When a spraying drone is folded for the road, each arm, a 50 mm carbon tube with about 6.5 kg on it, must be caught and held beside the frame, then released by a pull of the hand. The tube's axis comes to rest 57 mm outboard of the frame beam's outer face, 4° off the beam's direction in plan and 19° in side view, and swings in from outside; taking that axis as datum, two 4.5 mm holes cross the 22 mm thick beam 37 and 81 mm to one side of it, measured along the hinge pin. We need 120,000 a year, and they must not scratch the tube or crack in cold, dust or spray.

A tube that snaps in and out daily wants a spring that is also soft to the touch, so the cradle is a C moulded in hard TPU. A metal clip would mark the carbon and need a liner.

The C opens outward, the way the tube arrives. Its lips stand 44 mm apart, so each closes 3 mm behind the 50 mm tube, and flared ends lead the tube in. The walls round the bore are about 7 mm thick at the sides and lips. Behind the tube they thin to 3 mm beside the arm's pockets and swell to 11 mm at the back corner away from the screws, which cools last and sets the moulding time. The holding force is to be tried with a loaded arm.

The tube crosses at a slant. The bore is therefore about 0.6 mm larger in radius than the tube at the middle and opens toward both ends over the 22 mm width.

A 5 mm plate reaches across the beam's outer face to two M4 screws that pass right through the beam. The arm between plate and C is pocketed from both sides to a 3 mm web, which saves material and avoids a thick, slow-cooling lump.

The model, in CadQuery:

```python
"""Arm cradle."""

from math import cos, radians, sin, tan
import cadquery as cq

FRAME_RISE = 10
HINGE_X = 217
HINGE_BACK, HINGE_OUT = 9, 2.5  # lean of the pins: folded, the front arms lie under the rear ones
FOLDED = 86  # folded arm, from square to the frame
ARM_OFFSET = -18
TUBE_D = 50
DRAFT = 1
SIDES = (1, -1)
CLEARANCE = {3: 3.4, 4: 4.5, 5: 5.5, 6: 6.4, 8: 8.2}
BEAM_ANGLE = FRAME_RISE + HINGE_BACK


def slope(angle):
    return tan(radians(angle))


def outline(corners):
    """A sketch through corners (x, y, radius)."""
    sketch = cq.Sketch().face(cq.Wire.makePolygon([cq.Vector(x, y, 0) for x, y, _ in corners], close=True))
    for x, y, radius in sorted(corners, key=lambda c: c[2]):
        sketch = sketch.vertices(cq.selectors.NearestToPointSelector((x, y, 0))).fillet(radius).reset()
    return sketch


BEAM_IN = 168
BEAM_WIDE = 22
BEAM_OUT = BEAM_IN + BEAM_WIDE
SCREW_ROW = 21  # from the beam's middle line to each screw
LUG = cq.Location((HINGE_X, 0, 0), (0, 1, 0), HINGE_OUT)
CRADLE_AT, CRADLE_WIDE = 170, 22  # along the folded arm
CRADLE = cq.Vector(
    *(LUG * cq.Location((0, 0, 0), (0, 0, 1), FOLDED) * cq.Location((CRADLE_AT, ARM_OFFSET, 0))).toTuple()[0]
)
CRADLE_SCREWS = [CRADLE.y * slope(BEAM_ANGLE) + s * SCREW_ROW / cos(radians(BEAM_ANGLE)) for s in SIDES]
CRADLE_PLATE, CRADLE_LIP = 5, 22


def arm_cradle_moulding():
    """A springy C of 70 Shore D, whose lips close 3 mm behind the folded tube on each side; the tube crosses it at a slant."""
    back, top = BEAM_OUT - CRADLE.x, CRADLE_SCREWS[0] - CRADLE.z + 9
    half = CRADLE_WIDE / 2
    r = TUBE_D / 2 / sin(radians(FOLDED)) + half * (slope(90 - FOLDED) - slope(DRAFT))

    # one half, from the parting plane up
    body = cq.Workplane("XY").placeSketch(outline([
        (back, top, 2), (back, 20, 3), (-34, -4, 10), (-28, -33, 22), (4, -32.5, 20), (15, -29, 4), (23, -33, 2),
        (25, -28, 2), (25, 28, 2), (23, 33, 2), (15, 29, 4), (4, 32.5, 20), (-14, 33, 10),
        (back + CRADLE_PLATE, 31, 2), (back + CRADLE_PLATE, top, 2),
    ])).extrude(half, taper=DRAFT)

    tube = (
        cq.Workplane("XZ")
        .polyline([(0, 0), (r, 0), (r + 12 * slope(DRAFT), 12), (0, 12)])
        .close()
        .revolve(360, (0, 0, 0), (0, 1, 0))
    )

    # the mouth: straight between the lips, then flared
    mouth = cq.Workplane("XY", origin=(0, 0, half))
    straight = (
        mouth.polyline([(3, -CRADLE_LIP), (20, -CRADLE_LIP), (20, CRADLE_LIP), (3, CRADLE_LIP)])
        .close()
        .extrude(-half, taper=DRAFT)
        .rotate((0, 0, 0), (0, 0, 1), -HINGE_OUT)
    )
    flare = (
        mouth.polyline([(2, -15), (28, -29), (28, 29), (2, 15)])
        .close()
        .extrude(-half, taper=DRAFT)
        .rotate((0, 0, 0), (0, 0, 1), -HINGE_OUT)
    )

    pocket = cq.Workplane("XY", origin=(0, 0, half)).placeSketch(outline([
        (back + 4, 27, 1.5), (back + 4, 20.5, 1.5), (-30, -1, 1.5), (-26, 15, 8), (-15, 28, 1.5),
    ])).extrude(-(half - 1.5), taper=2 * DRAFT)

    body = body.cut(tube).cut(straight).cut(flare).cut(pocket)
    return body.union(body.mirror("XY"))


screw_holes = (
    cq.Workplane("YZ", origin=(BEAM_OUT + CRADLE_PLATE - CRADLE.x, 0, 0))
    .pushPoints([(z - CRADLE.z, 0) for z in CRADLE_SCREWS])
    .circle(CLEARANCE[4] / 2)
    .extrude(-6)
)

result = arm_cradle_moulding().cut(screw_holes)
```
